- Reinforces the pin bore in the side plates of a demolition arm's forks. The plates are 7.9 or 9.5 mm thick and can be cut out to suit.
- Distances from the fork's middle plane: the plates' inner faces are at 54.8 mm, and nothing may stand further in, because shims run there. A cap over the pin's end sits at 69 mm and must stay free to be drawn inward a little.
- The pin is 40 mm. A slit taper sleeve wedges between pin and bore from 56.5 mm outward, and must grip there without hammering loose.
- Worst load: 70 kN per bore, when two large cylinders push together.
- Shock, grit and weather.
- 900 a year.

In the thinner plate alone the sleeve would bear on only 6.2 mm of length: 70 kN / (40 x 6.2) = 280 MPa, too near the steel's 355 MPa for a joint that is hammered. A welded-in ring gives it more.

The ring is 12.7 mm long. It starts flush with the plate's inner face and ends at 67.5 mm, which leaves the cap 1.5 mm to draw in. The sleeve now bears on 10 mm, at 175 MPa.

Outside it measures 66 mm. The wall of 13 mm stands up to the wedging, and the load reaches the plate over 207 mm of weld. The ring stands 3 to 5 mm proud of the plate outside, which gives the fillet a corner to lie in.

It is turned from S355 bar, which welds well, with 1 mm chamfers. The 40 mm bore is finished in line with its partner after welding.

CAD program (CadQuery, mm):

```python
"""Main boss. z = 0 is the plate's inner face, 54.8 mm from the fork's middle plane; Z points outward."""

import cadquery as cq

LEAD_IN = 1
MAIN_PIN = 40
FORK_IN = 54.8
FORK_OUT = 67.5
BOSS_D = {MAIN_PIN: 66}


def sleeve(outside, bore, start, end, edge=LEAD_IN):
    """The half section of a tube with all four edges chamfered."""
    r, b = outside / 2, bore / 2
    return [(b + edge, start), (r - edge, start), (r, start + edge), (r, end - edge), (r - edge, end), (b + edge, end), (b, end - edge), (b, start + edge)]


profile = sleeve(BOSS_D[MAIN_PIN], MAIN_PIN, 0, FORK_OUT - FORK_IN)

result = cq.Workplane("XZ").polyline(profile).close().revolve(360, (0, 0, 0), (0, 1, 0))
```
